When a coil set has been lowered over its core limb it hangs loose, with a few millimetres all round. This part fills the gap at the limb's two narrow faces and helps to centre the coils for good.

From the limb's axis:
- The narrow face is flat, 45 wide, at 85. Three tape bands, 0.5 thick and 25 wide, lie over it.
- The coils' innermost layer is a paper tube of 182 bore, 500 high. The bands' middles are 50, 250 and 450 above its foot.

The part goes in from above, by hammer, before the top yoke is fitted; the yoke's underside will be 15 above the tube. Coils vary a little, so the fitter must be able to trim it on the spot. It must not cut the paper or the bands. It is dried in an oven and then lives in oil at up to 100 °C. We use 2400 a year.

What is asked for is a long packing piece that can be driven in and trimmed by hand. Densified wood can be planed to suit each coil, is kinder to paper than metal, and serves in hot oil. The wedge is sawn from strip.

The gap is 91 - 85.5 = 5.5 mm at its middle, but the tube is round. At 10 mm to either side it has shrunk to 4.95. A strip 20 wide therefore goes in only once it is down to 4.95. At the full 5.5 it would not.

Sawn 4.9 thick, it would be 0.05 loose in a coil of exact size, and planing would only make it looser. The strip is therefore sawn 5.5 thick, which leaves 0.55 to plane off. The fitter planes each wedge on the tube's side, and breaks its two long edges there so that they don't cut the paper, until it just needs the hammer.

It is 500 long, as high as the tube, so it bears on all three bands and supports the coil over its whole height.

The lower end is cut on a slant that rises 7.8 mm across 4.5 of the thickness. The slant faces the tube and leads the wedge in past the paper's upper edge instead of catching it.

Alone, it would leave a sharp edge of 30° on the limb's side, where the bands stand 0.5 proud, and the hammer would drive this edge into them. The foot therefore has a second bevel on that side, 1 deep and 3 high, which carries the edge over the tape with 0.5 to spare.

The model, in build123d, shows the wedge as sawn, before it is planed:

```python
"""Edge wedge. x = 0 is the face on the bands, 85.5 from the limb's axis, and +x points to the tube; z = 0 is level with the tube's foot."""

from math import radians, tan
from build123d import *

COIL_H = 500
WEDGE_W = 20
EDGE_WEDGE_T = 5.5  # as sawn; the tube's side is planed to suit each coil
WEDGE_NOSE = 60
BEVEL_DEPTH = 1  # on the limb's side, to ride over the bands
BEVEL_H = 3


def outline(plane, corners):
    """A closed sketch through corners: (u, v), rounded (u, v, radius) or bevelled (u, v, size, chamfer)."""
    with BuildSketch(plane) as sketch:
        with BuildLine():
            Polyline(*[c[:2] for c in corners], close=True)
        make_face()
        for u, v, size, *bevelled in (c for c in corners if len(c) > 2):
            (chamfer if bevelled else fillet)(sketch.vertices().sort_by_distance((u, v, 0))[0], size)
    return sketch.sketch


thickness = EDGE_WEDGE_T

with BuildPart() as part:
    extrude(outline(Plane.XZ, [(BEVEL_DEPTH, 0), (thickness, (thickness - BEVEL_DEPTH) * tan(radians(WEDGE_NOSE))), (thickness, COIL_H), (0, COIL_H), (0, BEVEL_H)]), WEDGE_W / 2, both=True)

result = part.part
```
